We need the housing that joins a gear motor to the rotary seal above it and keeps their shafts in line.

The motor's face has a pilot 21.96 across and 2.5 high, and four M3 threads, 7 deep, on a 28 circle. Its 8 mm shaft stands 20 out. The seal's face is 76 across, with a pilot 41.96 across and 3 long, and four M5 threads, 12 deep, on a 64 circle. Its 14 mm shaft stands 29 out.

A bellows coupling, 32 across and 40 long, links the shafts. Its hubs are 13 deep, and each has a clamp screw 5 from its end, which must be tightened from one side after assembly. A 2 mm bracket will share the M5 screws from below.

Torque is 3 N m at most, in room air. Sixty a year.

The coupling sets the height. The seal's shaft fills its 13 deep hub, so the coupling starts 29 − 13 = 16 below the seal's face and ends 56 below it. With the faces 65 apart, its lower end stands 9 above the motor, and the motor's shaft enters by 11 of 13.

Both pilots must share one axis, so I turn the part from 6061 bar: a bore of 42 for the seal and a hole of 22 for the motor. The bore leaves 5 round the coupling, and the wall is 5 thick.

The floor is 4 thick. M3 × 10 screws then have 6 mm in the motor, and their heads end 2 below the coupling. At 3 N m each takes 3 / (4 × 0.014) = 54 N.

A flange 76 across and 8 thick takes the M5 screws. Two 10 mm holes in one side, 14 and 44 above the motor's face, let a ball-ended key reach the clamp screws at a slant.

The model, in FreeCAD:

```python
"""Motor bell."""

from math import cos, radians, sin

import FreeCAD as App
import Part
from FreeCAD import Vector

EDGE = 0.5
SEAL_D = 76
BELL_D, BELL_BORE, BELL_H, BELL_FLANGE_T, BELL_FLOOR, BELL_PCD, BELL_HOLE = 52, 42, 65, 8, 4, 64, 5.5
BELL_KEY_HOLE, BELL_KEY_Z = 10, (14, 44)
MOTOR_BOSS = 22
MOTOR_PCD = 28
MOTOR_HOLE = 3.4


def polar(r, angle):
    return Vector(r * cos(radians(angle)), r * sin(radians(angle)), 0)


def circle(r, n, start=0):
    return [polar(r, start + 360 * k / n) for k in range(n)]


BELL_AT = circle(BELL_PCD / 2, 4, 45)
MOTOR_AT = circle(MOTOR_PCD / 2, 4, 45)

flange_z = BELL_H - BELL_FLANGE_T
bell = Part.makeCylinder(BELL_D / 2, flange_z)
bell = bell.fuse(Part.makeCylinder(SEAL_D / 2, BELL_FLANGE_T, Vector(0, 0, flange_z))).removeSplitter()
ends = [e for e in bell.Edges if min(abs(e.CenterOfMass.z), abs(e.CenterOfMass.z - BELL_H)) < 1e-4]
bell = bell.makeChamfer(EDGE, ends)

cuts = [
    Part.makeCylinder(BELL_BORE / 2, BELL_H, Vector(0, 0, BELL_FLOOR)),
    Part.makeCylinder(MOTOR_BOSS / 2, BELL_H + 2, Vector(0, 0, -1)),
]
for places, diameter in ((BELL_AT, BELL_HOLE), (MOTOR_AT, MOTOR_HOLE)):
    for p in places:
        cuts.append(Part.makeCylinder(diameter / 2, BELL_H + 2, p - Vector(0, 0, 1)))
for z in BELL_KEY_Z:  # for the key to the coupling's clamp screws
    cuts.append(Part.makeCylinder(BELL_KEY_HOLE / 2, BELL_D, Vector(0, 0, z), Vector(1, 0, 0)))
for c in cuts:
    bell = bell.cut(c)

result = bell
Part.show(result)
```
